Job: squeeze a slit metal socket onto the tube of a drone's arm, so that the tube has no play in flight.

- The socket is 28 mm outside and bored to 25.1 mm for a 25 mm tube. Two opposite slits, 2 mm wide, run 16 mm back from its end.
- Measured from that end, the part has 9.5 mm of length to sit on.
- A locking ring with a 28.2 mm bore slides along the socket from the other side and must be stopped here.
- The motor pushes up with 61 N, 260 mm beyond the socket's end. A dowel keeps the tube from turning or pulling out.
- It must come off with a hex key.
- Exposed to crop spray and vibration. 240 pieces a year.

To grip, the collar must take up 0.05 mm of its own fit and 0.1 mm between socket and tube. That shortens its circumference by about 0.5 mm, so a 2 mm slit has room to spare.

I mill it from 6061 as a flat ring, 9 mm wide, with bore, outline and lug cut in one clamping. The bore is 28.05 mm and the outside 32 mm. That leaves a 2 mm wall, thin enough to follow the socket, and a face that the locking ring can't pass.

One lug, 13 mm wide, carries an M3 screw 17.5 mm from the centre. One half has a clearance hole with a flat seat for the head, the other is tapped over 5.5 mm, so there is no nut to hold or lose. Fillets of 5.2 mm lead the pull from lug to ring.

The part in CadQuery (millimetres):

```python
"""Arm collar."""

import cadquery as cq

M3_CLEAR, M3_SPOT = 3.4, 6.5
COLLAR_D, COLLAR_W, COLLAR_SCREW_AT, COLLAR_LUG, COLLAR_LUG_W = 32, 9, 17.5, 21.5, 13
COLLAR_BORE = 28.05
LUG_FILLET = 5.2
SLIT = 2


def ring_with_lug(d, lug, lug_w, height):
    """A ring about the origin with a lug toward -y."""
    return (
        cq.Workplane("XY")
        .circle(d / 2)
        .extrude(height)
        .moveTo(0, -lug / 2)
        .rect(lug_w, lug)
        .extrude(height)
        .edges("|Z")
        .filter(lambda e: -lug + 1 < e.Center().y < -1)
        .fillet(LUG_FILLET)
    )


def make_arm_collar():
    collar = ring_with_lug(COLLAR_D, COLLAR_LUG, COLLAR_LUG_W, COLLAR_W)
    bore = cq.Workplane("XY").circle(COLLAR_BORE / 2).extrude(COLLAR_W)
    slit = cq.Workplane("XY").moveTo(0, -COLLAR_LUG / 2).rect(SLIT, COLLAR_LUG).extrude(COLLAR_W)

    screw = cq.Workplane("YZ", origin=(0, -COLLAR_SCREW_AT, COLLAR_W / 2))
    clearance = screw.circle(M3_CLEAR / 2).extrude(COLLAR_D)
    spot = screw.workplane(offset=COLLAR_LUG_W / 2).circle(M3_SPOT / 2).extrude(COLLAR_D - COLLAR_LUG_W / 2)
    thread = screw.circle(3 / 2).extrude(-COLLAR_D)

    return collar.cut(bore).cut(slit).cut(clearance).cut(spot).cut(thread)


result = make_arm_collar()
```
